The drive wheel of a robotic mower is a hollow moulding, open toward the machine. Wet clippings would pack into it and wind round the shaft. This piece closes the wheel and turns with it at 30 rpm.

Datum: wheel axis; z = 0 at the tread's middle, positive away from the machine.

- The wheel body is PP-GF30. Ten radial ribs, about 1.7 mm wide at their edges, end at z -18.5 between hub and rim.
- The hub, 8.1 mm in radius, runs through to z -22.5.
- The tyre's lip surrounds the space with 85.5 mm radius, from z -18.5 to -21.5.
- The fixed motor mount, 34.5 mm in radius, ends at z -23.5 and must not be touched.
- It carries no wheel load, is never removed, and must not rattle.
- 40,000 pieces a year.

Since it never comes off, I weld it to the edges of the ten ribs, which needs no screws and leaves nothing to rattle. That settles the material: PP-GF30, the same as the wheel body, so that the two melt together.

The piece is a flat disc, 3 mm thick, which fills the depth of the tyre's lip. Its radius of 85.25 mm leaves 0.25 mm to the lip, and the 8.3 mm bore radius leaves about 0.2 mm round the hub. The bore flares on the side that faces the machine.

A ring on that side, 2.5 mm thick and 3.5 mm tall, reaches 1.5 mm over the end of the motor mount, with nearly 3 mm of air between them. Grass has to turn a corner there before it gets to the shaft, and nothing rubs. The disc moulds in a plain two-part tool, parted at the weld face.

The part in build123d (millimetres):

```python
"""Wheel cover."""

import math
from build123d import *

WALL = 3.0
TREAD_HALF = 21.5
RIM_R = 88.5
HUB_R = 8.5
MOUNT_R = 33


def outline(corners, z=0.0, inset=0.0):
    """The closed outline through corners (x, y, radius) at height z, drawn in by inset."""
    points = [Vector(x, y, z) for x, y, _ in corners]
    turning = math.copysign(1, sum(a.X * b.Y - b.X * a.Y for a, b in zip(points, points[1:] + points[:1])))
    bends = []
    for k, (point, (_, _, r)) in enumerate(zip(points, corners)):
        come, go = (point - points[k - 1]).normalized(), (points[(k + 1) % len(points)] - point).normalized()
        angle = math.atan2(come.cross(go).Z, come.dot(go))
        left = Vector(-(come + go).Y, (come + go).X, 0).normalized()
        corner = point + left * (turning * inset / math.cos(angle / 2))
        r = r and max(r - inset * turning * math.copysign(1, angle), 0.4)
        reach = r * math.tan(abs(angle) / 2)
        bends.append((corner - come * reach, corner + left * math.copysign(r / math.cos(angle / 2) - r, angle), corner + go * reach, r))
    edges = []
    for (start, middle, end, r), after in zip(bends, bends[1:] + bends[:1]):
        if r:
            edges.append(Edge.make_three_point_arc(start, middle, end))
        edges.append(Edge.make_line(end, after[0]))
    return Wire(edges)


def turned(profile, at=(0, 0, 0), inset=0.0):
    """A profile (r, z) or (r, z, radius), revolved about the upright through at."""
    corners = [(*p, 0)[:3] for p in profile]
    return Pos(*at) * Solid.revolve(Plane.XZ * Face(outline(corners, 0, inset)), 360, Axis.Z)


r, z = RIM_R - WALL - 0.25, WALL - TREAD_HALF
with BuildPart() as cover:
    add(turned([(HUB_R + 0.6, -TREAD_HALF), (r - 0.1, -TREAD_HALF), (r, z), (HUB_R - 0.2, z), (HUB_R - 0.2, z - 2.2)]))
    add(turned([(MOUNT_R + 4, -TREAD_HALF), (MOUNT_R + 6.5, -TREAD_HALF), (MOUNT_R + 6.3, -TREAD_HALF - 3.5), (MOUNT_R + 4.2, -TREAD_HALF - 3.5)]))

result = cover.part
```
